- Keeps a robot's side beam from sliding off its pivot shaft, and covers the joint from outside.
- Datum: the shaft's end face, with an M10 thread, 22 deep, on the axis.
- Round it lies the beam's boss: bore 30, outside 56, its face 1 beyond the datum. This part has to press on the boss, not on the shaft.
- The M10 screw's head is 17.5 across.
- Side force on the beam in a turn or on a slope: up to 400 N outward.
- Mud, rain, and legs that brush past.
- 20 a year.

It is a thick washer, turned and parted from C45 bar. At 48 mm across it reaches 9 mm beyond the 30 mm bore and stays inside the boss's 56 mm edge.

The back is flat. Since the shaft ends 1 mm lower, all the clamping goes into the boss. The plate spans only 6 mm from the screw head to the bore, and at 5 mm thick the 400 N shears it with less than 2 MPa. An M10 × 20 screw then has 14 mm in the thread.

The 10.5 mm hole centres the cap closely on the screw. A 1.5 mm chamfer on the outer rim leaves no sharp edge for a passing leg. Powder coat keeps the weather off.

The part in FreeCAD (millimetres):

```python
"""Pivot cap. Z = 0 is its back, which lies on the boss 1 mm beyond the shaft's end face; Z points outward."""

import FreeCAD as App
import Part
from FreeCAD import Vector

CHAMFER = 1.5
PIVOT_CAP_D = 48
PIVOT_CAP_T = 5
PIVOT_CAP_HOLE = 10.5


def make_pivot_cap():
    r = PIVOT_CAP_D / 2
    straight = PIVOT_CAP_T - CHAMFER
    cap = Part.makeCylinder(r, straight)
    rim = Part.makeCone(r, r - CHAMFER, CHAMFER, Vector(0, 0, straight))
    bore = Part.makeCylinder(PIVOT_CAP_HOLE / 2, PIVOT_CAP_T)
    return cap.fuse(rim).cut(bore).removeSplitter()


result = make_pivot_cap()
Part.show(result)
```
